The upper bearing of a slowly turning reflector, close to a hot ultraviolet lamp, where grease would dry out. Datum: the joint face between an aluminium disc below and an aluminium hub above, both of which turn.

- Disc: 40.3 mm bore, 4.76 mm thick.
- Hub: a recess 46 mm across and 7 mm deep, then a 32 mm bore.
- Fixed axle: anodised aluminium, 29.95 mm, running right through.
- Motion: 4 rpm, and up to 3.5 mm of sliding along the axle as the reflector warms.
- Side load: 61 N, when the drive stalls against an obstacle near the top.
- Temperature: up to about 80 °C.
- This piece also centres the disc.
- 1,800 a year.

PTFE runs dry, slides as easily as it turns, and stands both the heat and the UV-C. It is soft, but the load is small: 61 N over 30 × 9 mm of bore is 0.23 MPa.

PTFE creeps, so it is not pressed in. A 45.8 mm flange, 7 mm tall, fills the hub's recess, and the disc shuts it in from below. Under the flange a 40 mm spigot, 4 mm long, centres the disc and stops short of its far face.

PTFE also grows several times more than aluminium. The flange has 0.2 mm of play in its recess, and the bore is 30.3 mm, 0.35 mm over the axle. When heat fills the outer play and the wall can only swell inward, the bush still runs free. A 1 mm chamfer at each end of the bore leads it onto the axle. It is turned from bar.

The model, in build123d:

```python
"""Upper bush. Shut in between hub and disc. It runs on the fixed axle, and slides up it as the reflector grows warm"""

from build123d import *

EDGE = 0.5  # lead-in chamfer of turned pieces
HUB_PILOT = 40
PILOT_L = 4
BUSH_D = 46
BUSH_H = 7
AXLE_D = 30
BUSH_STEPS = (-PILOT_L, [(HUB_PILOT, 0), (BUSH_D - 0.2, BUSH_H)], [(AXLE_D + 0.3, BUSH_H, 1)])  # PTFE grows 0.75% more than its seat when hot


def contour(start, steps, side):
    """The line (r, z) along steps, with a chamfer on each corner that stands out. side: 1 outside, -1 in a bore."""
    points = []
    for k, (d, end, *own) in enumerate(steps):
        r, c = d / 2, own[0] if own else EDGE
        first, last = (not 0 <= n < len(steps) or side * (d - steps[n][0]) > 0 for n in (k - 1, k + 1))
        points += [(r - side * c, start), (r, start + c)] if first else [(r, start)]
        points += [(r, end - c), (r - side * c, end)] if last else [(r, end)]
        start = end
    return points


def half_section(start, outside, inside):
    bore = contour(start, inside, -1) or [(0, start), (0, outside[-1][1])]
    with BuildSketch(Plane.XZ) as section:
        Polygon(*contour(start, outside, 1), *reversed(bore), align=None)
    return section.sketch


with BuildPart() as bush:
    revolve(half_section(*BUSH_STEPS), Axis.Z)

result = bush.part
```
